A cart shelf of 2 mm sheet, 457 mm wide, needs ribs across its underside, each carrying 742 N spread along its length. From the middle of the floor's underside, the rib meets the inside of a turned-down edge at −226.5 mm, where the fold's inside radius is 2 mm and the edge hangs 36 mm; at the other end the floor turns upward from +224.5 mm with a 4 mm outside radius, to a wall whose outer face is at +228.5 mm. The rib must stay above the hanging edge's bottom and leave no ledge that traps dirt against the floor in daily washing, and we need 8,000 a year.

Only the lower edge needs a flange, since the shelf floor itself serves as the upper one. That makes the rib a simple angle, laser-cut from 1.2 mm stainless 304 and folded once. It is 30 mm deep, 6 mm short of the hanging edge's bottom, with a 20 mm flange.

The moment is 742 x 457 / 8 = 42 N·m. Carried by 24 mm² of flange on a 30 mm lever, it gives about 59 MPa, which leaves room for uneven loading.

The web's top edge meets the floor directly for stitch welding, with no lap to hold dirt. One top corner is rounded to 2 mm to fit inside the lowered fold. At the other end the flange stops 30 mm short and the web tapers to a 12 mm nose, hollowed to cradle the upturned fold and rounded at its tip.

The model, in CadQuery:

```python
"""Stiffener. Origin: middle of the web's top edge; the flange points to +x."""

import math

import cadquery as cq

SHELF_W = 457
SHELF_T = 2
SHELF_R = 2  # inside radius of the folds
SIDE_Y = SHELF_W / 2 - SHELF_T  # inside of the turned-down edge
FOLD_R = SHELF_R + SHELF_T  # outside
FLOOR_Y = SHELF_W / 2 - FOLD_R
STIFFENER_W = 20
STIFFENER_H = 30
STIFFENER_TIP_R = 6
NOSE_L, NOSE_H = 30, 12  # the web tapers to a nose that cradles the back fold
NOSE_Y = SIDE_Y + SHELF_T / 2  # under the middle of the back wall
FLANGE_END = NOSE_Y - NOSE_L
THIN_T, THIN_R = 1.2, 2  # the stiffener's sheet and inside radius

mid = THIN_T / 2
foot = THIN_T + THIN_R - STIFFENER_H


def stiffener_web():
    """The web above its fold. It fits the shelf's underside from the lowered edge to the back wall."""
    nose_top = FOLD_R - math.sqrt(FOLD_R**2 - (NOSE_Y - FLOOR_Y) ** 2)
    return (
        cq.Workplane("YZ")
        .moveTo(-SIDE_Y, foot)
        .lineTo(-SIDE_Y, 0)
        .lineTo(FLOOR_Y, 0)
        .tangentArcPoint((NOSE_Y, nose_top), relative=False)
        .lineTo(NOSE_Y, -NOSE_H)
        .lineTo(FLANGE_END, foot)
        .close()
        .extrude(mid, both=True)
        .edges(cq.selectors.NearestToPointSelector((0, -SIDE_Y, 0)))
        .fillet(SHELF_R)
        .edges(cq.selectors.NearestToPointSelector((0, NOSE_Y, -NOSE_H)))
        .fillet(STIFFENER_TIP_R)
    )


def folded_flange():
    """The flange, its fold and the lower part of the web."""
    outside_r = THIN_R + THIN_T
    return (
        cq.Workplane("XZ", origin=(0, -SIDE_Y, 0))
        .moveTo(-mid, -NOSE_H)
        .lineTo(-mid, foot)
        .tangentArcPoint((outside_r, -outside_r))
        .lineTo(STIFFENER_W - mid, -STIFFENER_H)
        .line(0, THIN_T)
        .lineTo(mid + THIN_R, THIN_T - STIFFENER_H)
        .tangentArcPoint((-THIN_R, THIN_R))
        .lineTo(mid, -NOSE_H)
        .close()
        .extrude(-(SIDE_Y + FLANGE_END))
        .faces(">X")
        .edges(">Y")
        .fillet(STIFFENER_TIP_R)
    )


result = folded_flange().union(stiffener_web())
```
